This side wall of a tracked outdoor robot's hull carries drive and track frame; twenty are needed a year. With x forward from the mast axis and z up from the ground, 3 mm floor and stern sheets meet its inner face along (-536, 65), (-536, 194), (-403, 310), (250, 310), (390, 240), (390, 145), (310, 65), but leave the top open from x -352 to 205, with 30 mm tabs at x -380, -115 and 260 below and z 130 astern; 32 × 12.7 mm lugs enter the top at x -235 and 125, and 6.35 mm cross members bring tabs at x -340 and 30, z 76 to 94. Outside, a welded frame is set by 18 mm pins at (-210, 90), (-20, 90), (170, 90) and (-300, 224), where M16 axles follow; at (302, 189) a drive with a 75 mm spigot and four M8 bolts on a 100 mm circle, at 45° to x and z, brings 160 N m and, 98 mm outside, 4.2 kN of track pull.

The wall has to hold the drive and also serve as the jig for everything welded to it. A flat plate does both, so it is laser cut from 6.35 mm S355 and coated with the finished hull.

At 160 N m each drive bolt carries 160 / (4 × 0.05) = 800 N, which presses on the hole's edge with 800 / (8 × 6.35) = 16 MPa. Thickness is therefore set by welding and by stiffness against the track pull's 4,200 × 0.098 = 410 N m, not by the bolts.

- Slots are 0.4 mm longer than the tabs, so floor, stern, lugs and cross members find their places without a fixture.
- Corners where the sheets bend are rounded to 6.1 mm, the sheets' outer bend radius, so edge and sheet run flush.
- The 18.3 mm axle holes take the setting pins first and clear the M16 studs later.
- A 75.4 mm hole clears the drive's spigot, with four 9 mm bolt holes round it.

The part in build123d (millimetres):

```python
"""Hull side."""

import math
from functools import cache
from build123d import *

GAUGE_14 = 1.9
GAUGE_11 = 3.04
PLATE_6 = 6.35
PLATE_13 = 12.7
CLEAR = {3: 3.4, 4: 4.5, 5: 5.5, 6: 6.6, 8: 9, 10: 11, 16: 17}  # holes for screws
CARCASS = 15
LUG = 10
TRACK_T = CARCASS + LUG
WHEEL_R = 65
WHEELS_AT = [(y, WHEEL_R + TRACK_T) for y in (-210, -20, 170)] + [(-300, 224)]  # three road wheels and the carrier wheel
SPROCKET_AT = (302, 189)
HOUSING_BOLTS = (50, 4, 45)
HOUSING_SPIGOT = 75
AXLE_PILOT = 18
HULL_Z = 65
DECK_Z = 312
HULL_TOP = DECK_Z - GAUGE_14
REAR_Y = -538
KNEE_Z = 195
PANEL_SLOPE = 41
NOSE = [(250, HULL_TOP), (390, 240), (390, 145), (310, HULL_Z)]
RAIL_X = 114
HULL_TAB, TAB_PLAY, FLOOR_TABS, APRON_TAB = 30, 0.2, (-380, -115, 260), 130  # tabs set the hull's pieces for welding
BATTERY = (270, 350, 205)
BATTERY_Y = -155
PAD_GAP = 7
BELLY_Z = HULL_Z + GAUGE_11
POST_X, DECK_LUG = 158, (36, 32)  # the box stands on the hull's sides through four posts
SUPPORT_Y = (-215, 105)
SUPPORT_RAIL = -20
LOW = (Align.CENTER, Align.CENTER, Align.MIN)


def ring(radius, count, start=0):
    return [(radius * math.cos(a), radius * math.sin(a)) for a in (math.radians(start + 360 * k / count) for k in range(count))]


def outline(points, plane=Plane.XY):
    """A face through corner points; a third number rounds that corner."""
    with BuildSketch() as face:
        Polygon(*[p[:2] for p in points], align=None)
        for p in points:
            if len(p) > 2:
                fillet(face.vertices().sort_by_distance((p[0], p[1], 0))[0], p[2])
    flat = face.face()
    return plane * (flat if flat.normal_at().Z > 0 else -flat)


def rod(d, low, high, at=((0, 0),), plane=Plane.XY, mode=Mode.ADD):
    with Locations(*[plane.location * Pos(x, y, low) for x, y in at]):
        Cylinder(d / 2, high - low, align=LOW, mode=mode)


def bore(d, low, high, at=((0, 0),), plane=Plane.XY):
    rod(d, low, high, at, plane, Mode.SUBTRACT)


SLOPE = Vector(0, math.cos(math.radians(PANEL_SLOPE)), math.sin(math.radians(PANEL_SLOPE)))
FRAME_KNEE = (REAR_Y + GAUGE_14, KNEE_Z - GAUGE_14 * math.tan(math.radians(45 - PANEL_SLOPE / 2)))
STERN = [(FRAME_KNEE[0], HULL_Z), FRAME_KNEE, (FRAME_KNEE[0] + (HULL_TOP - FRAME_KNEE[1]) * SLOPE.Y / SLOPE.Z, HULL_TOP)]
SUPPORTS = [Pos(0, SUPPORT_Y[0]), Pos(0, SUPPORT_Y[1]) * Rot(0, 0, 180)]
on_supports = lambda points: [tuple((at * Pos(x, y)).position)[:2] for at in SUPPORTS for x, y in points]
SUPPORT_RAILS, SUPPORT_POSTS = ([(s * x, SUPPORT_RAIL) for s in (-1, 1)] for x in (RAIL_X, POST_X))
HOUSING_HOLES = [(SPROCKET_AT[0] + y, SPROCKET_AT[1] + z) for y, z in ring(*HOUSING_BOLTS)]
STOPS_Y = [BATTERY_Y + s * (BATTERY[1] / 2 + PAD_GAP + PLATE_6 / 2) for s in (-1, 1)]
STOP_TAB = (BELLY_Z + 8, BELLY_Z + 26)


@cache
def make_hull_side():  # drawn flat: x runs forward from the mast axis, y up from the ground
    with BuildPart() as side:
        with BuildSketch():
            add(outline([STERN[0], *[(*p, 2 * GAUGE_11) for p in (*STERN[1:], *NOSE)]]))
            with Locations(*[(y, HULL_Z) for y in FLOOR_TABS]):
                Rectangle(HULL_TAB + 2 * TAB_PLAY, 2 * GAUGE_11, mode=Mode.SUBTRACT)
            with Locations((FRAME_KNEE[0], APRON_TAB)):
                Rectangle(2 * GAUGE_11, HULL_TAB + 2 * TAB_PLAY, mode=Mode.SUBTRACT)
            with Locations(*[(y, HULL_TOP) for _, y in on_supports(SUPPORT_POSTS[:1])]):
                Rectangle(DECK_LUG[1] + 2 * TAB_PLAY, 2 * PLATE_13, mode=Mode.SUBTRACT)
            with Locations(*[(y, sum(STOP_TAB) / 2) for y in STOPS_Y]):
                Rectangle(PLATE_6 + 2 * TAB_PLAY, STOP_TAB[1] - STOP_TAB[0] + 2 * TAB_PLAY, mode=Mode.SUBTRACT)
        extrude(amount=PLATE_6)
        bore(AXLE_PILOT + 0.3, 0, PLATE_6, WHEELS_AT)
        bore(HOUSING_SPIGOT + 0.4, 0, PLATE_6, [SPROCKET_AT])
        bore(CLEAR[8], 0, PLATE_6, HOUSING_HOLES)
    return side.part


result = make_hull_side()
```
